A small drone's battery slides out at the tail. This door closes the opening and is worked by hand, without tools. Datum: middle of the hinge axis; x sideways, y rearward, z up, in mm.

- Opening: 34 wide, from z = 2.5 down to a sill at z = -22.4. The sill's inner edge is at y = 0.5, the tail's outer face at y = 2.
- Pivot bores: 2.6 diameter, x = ±17 to ±19.4, split at axis height; their upper half is fitted last.
- It opens 100 degrees and stays there. A fixed rib offers a face at y = -2.65, x = 2.3 to 6, z = -1.2 to 4.
- The seated pack ends at y = -0.8. The door must not shut on one that is not home.
- Cover the pack's pull fin (4.4 wide, to y = 5.6, z = -13.1 to -7.2) and reach over its release tab (8 wide, to y = 6, top at z = -22.3).
- 50,000 a year.

Pivots, catches and hold-open have to cost nothing extra, so all are moulded in one piece of PC-ABS, which is tough enough for small snap arms.

The panel is 33.6 mm wide and 1.1 mm thick. Trunnions of 2.4 mm run in the 2.6 mm bores and are laid in before the upper half closes.

Two slots free a strip 9.2 mm long and 1.1 mm high at each lower corner. A barb at its tip hangs 0.5 mm below the sill's top, behind its inner edge. Lifting it out strains the strip by about 1.5 × 1.1 × 0.5 / 7.4² = 1.5 %. A pull has to do that, so its face leans at 45 degrees, from the barb's tip at y = 0.03 up to y = 0.78. The strip presses with about 1.6 N, and at a friction of 0.5, usual for PC-ABS on itself, a 60-degree face would need 1.6 × (1.732 + 0.5) / (1 - 0.5 × 1.732) = 27 N at each catch; from 0.58 it would lock. At 45 degrees a catch needs 1.6 × 1.5 / 0.5 = 5 N, and the two together 10 N. They lie 22.4 mm below the hinge axis and the hood's middle 13.7 mm, so the pull there is 10 × 22.4 / 13.7 = 16 N, which finger and thumb can give on the hood's sides.

Above the barrel a leaf 1 mm thick and 6 mm long snaps past the fixed rib and bears on it with 0.18 mm of press when the door is open.

Two inner ribs end 0.3 mm from a seated pack, so a pack standing out keeps the door from latching. A hood, open below, clears fin and tab and gives the finger its hold.

The model, in build123d:

```python
"""Battery door, drawn shut. The origin is not the brief's datum: the hinge axis lies at y = 104, z = 47.6."""

import math
from build123d import *

SHUT_OFF = 3.0
TAIL = 106
TOP_SEAM = [(-27, 45.6), (-23, 46.6), (-19.5, 49.3), (-18, 50.5), (10, 50.5), (30, 49.6), (55, 48.5), (80, 47.6)]  # y, z
TAIL_SEAM = TOP_SEAM[-1][1]
BATTERY_MOUTH, SILL = 17, 25.2
BATTERY = (16.6, 26, 103.2)
LATCH_TAB = (4, TAIL + 4)
DOOR_AXIS = (104, TAIL_SEAM)
DOOR_BARREL = 1.5
DOOR_PIN = 2.4
DOOR_CATCH, CATCH_ROOT, CATCH_T = (TAIL - 1.97, SILL - 0.5), 7.6, 1.1  # y and z of a barb's tip; x of its strip's root, and the strip's height
DOOR_HOOD = (6.6, 42.4, LATCH_TAB[1] + 1.5)  # over the pack's grip and the latch's tab: half width, top, back
DOOR_LEAF = (-2.5, 3.5, 1.8, 2.8)
FACING = Plane.XZ.location  # outlines in x, z; heights run forward
ACROSS = Plane.YZ.location  # outlines in y, z; heights run to the left side


def cut(*tools):
    add(list(tools), mode=Mode.SUBTRACT)


def both(*shapes):
    """The shapes and their mirror images on the right side."""
    return [*shapes, *(shape.mirror(Plane.YZ) for shape in shapes)]


def outline(points, z=0.0, inset=0.0, r=0.0):
    """A polygon at height z, moved inward by inset, with its corners rounded to r."""
    corners = [Vector(x, y) for x, y in points]
    turn = math.copysign(1, sum(a.cross(b).Z for a, b in zip(corners, corners[1:] + corners[:1])))
    moved = []
    for a, b, c in zip(corners[-1:] + corners[:-1], corners, corners[1:] + corners[:1]):
        n, m = (Vector(0, 0, turn).cross(way).normalized() for way in (b - a, c - b))
        moved.append(b + (n + m) * (inset / (1 + n.dot(m))))
    face = Face(Wire.make_polygon(moved))
    return (face.fillet_2d(r, face.vertices()) if r else face).outer_wire().translate((0, 0, z))


def prism(points, z0, z1, draft=0.0, r=0.0, at=Location(), inset=0.0):
    """An outline extruded from z0 to z1; it narrows on the way by its draft."""
    first = outline(points, z0, inset, r)
    if not draft:
        return at * Solid.extrude(Face(first), Vector(0, 0, z1 - z0))
    lean = abs(z1 - z0) * math.tan(math.radians(draft))
    lofted = Solid.make_loft([first, outline(points, z1, inset + lean, r and max(r - lean, 0.2))], ruled=True)
    return at * Solid(Shell([Face(face.outer_wire()) if face.is_planar else face for face in lofted.faces()]))


def oblong(x0, x1, y0, y1):
    return [(x0, y0), (x1, y0), (x1, y1), (x0, y1)]


def block(x0, x1, y0, y1, z0, z1, draft=0.0, r=0.0, at=Location()):
    return prism(oblong(x0, x1, y0, y1), z0, z1, draft, r, at)


def post(xy, d, z0, z1, draft=0.0, at=Location()):
    """A round boss or hole, d across at z0; it narrows toward z1 by its draft."""
    plane, h = Plane((*xy, z0), (1, 0, 0), (0, 0, z1 - z0)), abs(z1 - z0)
    return at * (Solid.make_cone(d / 2, d / 2 - h * math.tan(math.radians(draft)), h, plane) if draft else Solid.make_cylinder(d / 2, h, plane))


y, z = DOOR_AXIS
half, low = BATTERY_MOUTH - 0.2, SILL + 0.25
wide, top, back = DOOR_HOOD
root, tip, under, over = DOOR_LEAF
with BuildPart() as door:
    add(block(-half, half, low, z, -TAIL, -TAIL + 1.1, r=0.5, at=FACING))
    add([post(DOOR_AXIS, 2 * DOOR_BARREL, -half, half, at=ACROSS), post(DOOR_AXIS, DOOR_PIN, -half - 2.3, half + 2.3, at=ACROSS), block(-half, half, y, TAIL - 0.5, z - DOOR_BARREL, z)])
    add(both(block(9, 10, 31, 38, -TAIL + 0.5, -BATTERY[2] - 0.3, at=FACING)))  # ribs that keep it from shutting on a battery that is not home
    add(block(-half + 0.2, half - 0.2, low, low + CATCH_T, -TAIL + 0.1, -TAIL - 0.6, at=FACING))
    # The hood, open below, is also what a finger lifts the door by
    add(block(-wide, wide, low, top, -TAIL + 0.1, -back, SHUT_OFF, 1.2, FACING))
    cut(block(1.1 - wide, wide - 1.1, low - 3, top - 1.1, -TAIL + 1.2, 1.1 - back, SHUT_OFF, 0.6, FACING))
    # Two catches, each at the tip of a strip that a slot sets free; their faces hold at 45 degrees, so that a pull frees them
    add(both(prism([(TAIL - 0.5, low), (TAIL - 1.22, low), DOOR_CATCH, (TAIL - 2.7, low), (TAIL - 2.7, low + CATCH_T), (TAIL - 0.5, low + CATCH_T)], half - 3, half - 0.5, at=ACROSS)))
    cut(*both(block(CATCH_ROOT, half + 1, low + CATCH_T, low + CATCH_T + 1, 1.5 - TAIL, -TAIL - 1, r=0.45, at=FACING)))
    # A leaf over the barrel snaps past centre and bears on the fixed rib when the door is open
    add(block(root - 1.4, tip, y - 0.9, y + 0.4, z + 0.8, z + over))
    cut(block(root, tip + 1, y - 2, y + 2, z + under - 0.95, z + under))

result = door.part
```
